Technicians reach a patrol robot's fuses and lift out its battery through an opening in the deck, which needs a lid. With x from the centre line and y from the drive axle, in mm, the opening is 168 wide and ends at y 354 with 15 mm corners; in front, the column's back stands at y 166. The lid lies flush with a deck 3 mm thick and presses on foam that borders a 158 mm wide hole from y 171 to 349, with 10 mm rear corners. M4 posts, 8 mm across, stand inside that hole, level with the deck's underside. The battery, 5.8 kg, ends 3.5 mm below the same level and must not rattle over sills. People lean a hand on the lid, and spills run over it. 120 robots a year each take one.

A flat lid is enough, since the deck, posts and foam already lie at one level. It is laser-cut from 3 mm aluminium 5052, the deck's own thickness, so it ends flush and water crosses it without a step. Black anodising protects it from spills.

It measures 166 × 186 mm, which leaves a 1 mm gap to the deck and the column. Its rear corners are 14 mm, concentric with the opening's 15 mm, so the gap stays even; the front ones are 6 mm.

Four M4 screws go through 5.5 mm holes. The front pair is at x ±74, y 180. The rear pair moves in to x ±68, y 344, because the foam's hole is rounded there and the posts must stay inside it. The flat underside also takes glued foam pads, which press on the battery and stop it rattling.

The model, in build123d:

```python
"""Deck hatch."""

from build123d import *

HATCH_HALF, HATCH_FRONT, HATCH_REAR, HATCH_T = 83, 167, 353, 3  # hatch over fuses and battery, behind the column
HATCH_CORNERS = (6, 14)
HATCH_SCREWS = [(s * x, y) for s in (-1, 1) for x, y in ((74, 180), (68, 344))]
CLEAR = {3: 3.4, 4: 4.5, 5: 5.5, 6: 6.6, 8: 9}


def hatch_outline(front, out=0):
    """The hatch's plan, out from its edge and drawn on as far as front."""
    with BuildSketch(mode=Mode.PRIVATE) as shape:
        with Locations((0, front)):
            Rectangle(2 * (HATCH_HALF + out), HATCH_REAR + out - front, align=(Align.CENTER, Align.MIN))
        for end, radius in zip((0, -1), HATCH_CORNERS):
            fillet(shape.vertices().group_by(Axis.Y)[end], radius + out)
    return shape.sketch


with BuildPart() as hatch:
    with BuildSketch():
        add(hatch_outline(HATCH_FRONT))
        with Locations(*HATCH_SCREWS):
            Circle(CLEAR[5] / 2, mode=Mode.SUBTRACT)
    extrude(amount=-HATCH_T)

result = hatch.part
```
